This is the cover over a robot frame, to keep dust and drips off the drives below. It rests on four steel seats at the corners of a 1,320 mm square, each with an M10 thread in its middle, and on two 30 mm rubber buffers, 313 mm either side of the centre. Seats and buffers are level. The frame's top rails lie 30 mm below that level, and the frame measures 1,430 mm over its corner plates; the gap above the rails should not be seen from the side. Robot arms can swing up to just under the cover, so nothing may hang down inside the rails. It may be up to 1,500 mm wide. It comes off for service; the seats are 2,365 mm above the floor. 200 a year.

A plain sheet would sag at its edges and show the gap, so I make a shallow tray, open downward. It is laser-cut from 2 mm DC01 and its four edges are bent down, which stiffens the long free sides. At 200 a year that needs no tool of its own. Before bending, the blank measures 1,505 mm each way, 5 mm too much for the common 1,500 mm sheet. So the sheet must be ordered at least 1,520 mm wide, and the laser's bed must take it.

The tray is 1,444 mm square outside and 1,440 mm inside, so it passes the 1,430 mm corner plates with 5 mm on each side. The edges reach 32 mm below the underside. That covers the 30 mm gap and overlaps the rails by 2 mm. All the stiffening is at the rim, and the area over the arms stays flat.

The bent edges stop 4 mm short of the outer corners, so they don't run into each other and need no welding. Four 11 mm holes take the M10 screws. Powder coating protects the steel. The cover weighs about 36 kg, too much for one person at that height, so two must lift it off, each standing on a work platform and not on a ladder.

The model, in FreeCAD:

```python
"""Roof. A shallow tray, open downward; z = 0 is the underside of its top."""

import FreeCAD as App
import Part
from FreeCAD import Vector
from math import sqrt

FRAME_W = 1420
POST = 100
ROOF_W = 1444
ROOF_H = 34
ROOF_T = 2
ROOF_BEND = 2
POST_AT = (FRAME_W - POST) / 2
CLEAR = {3: 3.4, 4: 4.5, 5: 5.5, 6: 6.6, 8: 9, 10: 11, 16: 17.5}

ROOF_HOLES = [(a * POST_AT, b * POST_AT) for a in (-1, 1) for b in (-1, 1)]
ROOF_FLAT = ROOF_W / 2 - ROOF_T - ROOF_BEND                # half the flat top


def bend(radius, start, end):
    """A quarter round of the edge, about the centre of the bend."""
    middle = Vector(ROOF_FLAT + radius / sqrt(2), -ROOF_FLAT, -ROOF_BEND + radius / sqrt(2))
    return Part.Arc(start, middle, end).toShape()


out, t, r = ROOF_W / 2, ROOF_T, ROOF_BEND
edge = [Vector(x, -ROOF_FLAT, z) for x, z in (
    (ROOF_FLAT, t), (ROOF_FLAT, 0), (out - t, -r), (out - t, t - ROOF_H), (out, t - ROOF_H), (out, -r))]
section = Part.Wire([
    Part.makeLine(edge[0], edge[1]),
    bend(r, edge[1], edge[2]),
    Part.makeLine(edge[2], edge[3]),
    Part.makeLine(edge[3], edge[4]),
    Part.makeLine(edge[4], edge[5]),
    bend(r + t, edge[5], edge[0]),
])
side = Part.Face(section).extrude(Vector(0, 2 * ROOF_FLAT, 0))

roof = Part.makeBox(2 * ROOF_FLAT, 2 * ROOF_FLAT, t, Vector(-ROOF_FLAT, -ROOF_FLAT, 0))
roof = roof.multiFuse([side.rotated(Vector(0, 0, 0), Vector(0, 0, 1), 90 * k) for k in range(4)])
roof = roof.removeSplitter()
for x, y in ROOF_HOLES:
    roof = roof.cut(Part.makeCylinder(CLEAR[10] / 2, t + 2, Vector(x, y, -1)))

result = roof
Part.show(result)
```
